A 7 mm motor sits in an upright plastic tube that serves as a leg. This part closes the tube's lower end, backs the motor and covers its leads.

Take the tube's axis and bottom face as datum. The motor's rim, 6.0 to 7.0 mm in diameter, is 5.6 up. The bore is about 7.4 wide there. Three ribs at 0°, 120° and 240° narrow it to 6.9, and end in barbs that leave 6.4 between heights 2.85 and 3.4. The barbs slope back to the bore's wall at 0.95 below, and to the ribs at 3.55 above. At 180° a slot 1.1 wide runs up from the bottom through the wall, which is 8.7 across outside. Two 0.6 mm leads leave the motor's end and go out through that slot.

Nothing may stand below the bottom face. When a propeller is pressed on, the bench pushes up with about 25 N. It also meets floors in hard landings. We use 400,000 a year, and owners take it out to change a motor.

It is a small cup, 5.6 mm high, that fills the space from the floor to the motor's rim. The lower part is 6.3 across and passes between the barbs. Above 3.6 mm a collar of 6.9 snaps over them, with 0.25 of overlap a side. The slopes under the barbs lead it in; the bevel on the collar's top edge only narrows that edge to 6.6.

Nylon suits the snap and the knocks on the floor, and two mould plates form the part without slides.

The leads need a way out, so a notch 2.4 wide opens the wall and collar above a key. The key is 1.0 wide and 1.6 high. It sits in the tube's 1.1 slot, keeps the notch in line with it and closes the slot's lower end.

The 0.6 mm wall has about 9 mm² left beside the notch, so 25 N gives under 3 MPa.

The model, in CadQuery:

```python
"""Foot."""

import cadquery as cq

PRESS = 0.1  # the tube's ribs grip the motor by this much, and the collar matches them
SNAP_PLAY = 0.1
LEAD_IN = 0.3
BOOM = 2.5
BOOM_WALL = 0.7
GROOVE = BOOM - 2 * BOOM_WALL
SHUT_OFF = 3
MOTOR_D = 7
MOTOR_LONG = 20
MOTOR_Z = 25.6  # the motor's front face, above the tube's bottom face
CAGE_D = 8.7
FOOT_HIGH, FOOT_COLLAR_Z = MOTOR_Z - MOTOR_LONG, 3.6
FOOT_D, FOOT_WALL, FOOT_NOTCH, FOOT_KEY_HIGH = 6.3, 0.6, 2.4, 1.6


def foot_notch(long):
    """The way for the motor's leads out of the foot, over its key."""
    return (
        cq.Workplane("XY", origin=(-FOOT_D / 4 - long / 2, 0, FOOT_KEY_HIGH))
        .rect(long, FOOT_NOTCH)
        .extrude(FOOT_HIGH, taper=-SHUT_OFF)
    )


r, collar, inside = FOOT_D / 2, (MOTOR_D - PRESS) / 2, FOOT_D / 2 - FOOT_WALL
foot = (
    cq.Workplane("XZ")
    .polyline([
        (0, 0), (r - 0.04, 0), (r, FOOT_COLLAR_Z), (collar, FOOT_COLLAR_Z),
        (collar, FOOT_HIGH - LEAD_IN), (collar - 0.15, FOOT_HIGH),
        (inside + 0.05, FOOT_HIGH), (inside - 0.04, FOOT_WALL), (0, FOOT_WALL),
    ])
    .close()
    .revolve(360, (0, 0, 0), (0, 1, 0))
)

# a key in the tube's slot clocks it
key = (
    cq.Workplane("XY")
    .box(CAGE_D / 2 - inside, GROOVE - SNAP_PLAY, FOOT_KEY_HIGH, centered=(False, True, False))
    .translate((-CAGE_D / 2, 0, 0))
)

result = foot.union(key).cut(foot_notch(r))
```
